Design the larger half of a compound gear in a micro servo's reduction. It sits on the 2.23 mm round steel spigot of a small pinion, against that pinion's 3.5 mm teeth, and must turn with it. A 9-tooth steel pinion drives it at 6.0 mm centres: module 0.3, 20 degrees, shifted out by 0.5 module, ratio 31:9. Between the wheels above and below there are 2.05 mm, and the case leaves a width of 9.8 mm. Stall puts 94 N mm through it, in grease, at up to 265 rpm in normal running; 60,000 a year.

With 31 teeth shifted in by 0.5 module, the wheel is 9.6 mm across its tips, so it clears the case by 0.1 mm a side.

The stall torque gives 94 / 4.65 = 20 N at the teeth. On a width of 1.4 mm that is 14 N/mm, which hard-rolled brass C260 can take for short stalls, and 0.65 mm of the axial room is left for clearance. A flat disc of this kind is blanked from strip, reamed and hobbed, far cheaper than turning it from 10 mm bar.

A 2.2 mm bore makes a press fit 0.03 mm tight, so no key or weld is needed. Its straight part grips over about 1.0 mm, where stall asks for 2 × 94 / (0.1 × π × 2.2² × 1.0) = 124 MPa of pressure. I'd twist samples to prove it. The bore is countersunk by 0.2 mm on the side where the pinion enters, which guides the press and clears the corner under its teeth.

CAD program (CadQuery, mm):

```python
"""Wheel C."""

import math
import cadquery as cq

STAGE_1, STAGE_2, STAGE_3, STAGE_4 = (7, 30), (8, 32), (9, 31), (9, 31)
MODULE = 0.3
PRESSURE_ANGLE, SHIFT, BACKLASH = 20, 0.5, 0.015  # pinions are shifted out, wheels in
TOPPING = 0.09  # off a pinion's tip diameter, to leave a land
WELL_Z = -0.4
PIN_D = 1.2
RUN_FIT = 0.03
PRESS_FIT = 0.02
HEAVY_PRESS = 0.03
MOUTH = 0.2
GEAR_A = dict(wheel=STAGE_1, pinion=STAGE_2, foot=WELL_Z, z=-0.3, width=0.8, top=2.0, bore=PIN_D + RUN_FIT, seat=2.0, press=PRESS_FIT)
GEAR_C = dict(wheel=STAGE_3, pinion=STAGE_4, foot=GEAR_A["top"], z=2.1, width=1.4, top=6.5, bore=PIN_D + RUN_FIT, seat=2.2, press=HEAVY_PRESS)


def tip_d(teeth, shift):
    return MODULE * (teeth + 2 + 2 * shift) - (TOPPING if shift > 0 else 0)


def polar(r, degrees):
    return r * math.cos(math.radians(degrees)), r * math.sin(math.radians(degrees))


def gear_outline(teeth, shift):
    """Involute spur teeth with round roots, the first of them on +x."""
    alpha = math.radians(PRESSURE_ANGLE)
    tip, base, root = tip_d(teeth, shift) / 2, MODULE * teeth / 2 * math.cos(alpha), MODULE * (teeth / 2 - 1.25 + shift)
    thickness = MODULE * (math.pi / 2 + 2 * shift * math.tan(alpha)) - BACKLASH

    def flank(r, middle, side):
        roll = math.acos(min(base / r, 1))
        half = thickness / (MODULE * teeth) + math.tan(alpha) - alpha - math.tan(roll) + roll
        return polar(r, middle + side * math.degrees(half))

    pitch = 360 / teeth
    radii = [base + (tip - base) * k / 4 for k in range(5)]
    outline = cq.Workplane("XY").moveTo(*flank(base, 0, -1))
    for middle in (k * pitch for k in range(teeth)):
        outline = (
            outline
            .spline([flank(r, middle, -1) for r in radii[1:]], includeCurrent=True)
            .threePointArc(polar(tip, middle), flank(tip, middle, 1))
            .spline([flank(r, middle, 1) for r in radii[-2::-1]], includeCurrent=True)
            .threePointArc(polar(root, middle + pitch / 2), flank(base, middle + pitch, -1))
        )
    return outline.close()


gear = GEAR_C

result = (
    gear_outline(gear["wheel"][1], -SHIFT)
    .extrude(gear["width"])
    .faces(">Z")
    .workplane(origin=(0, 0, gear["width"]))
    .cskHole(gear["seat"], gear["seat"] + 2 * MOUTH, 90)
)
```
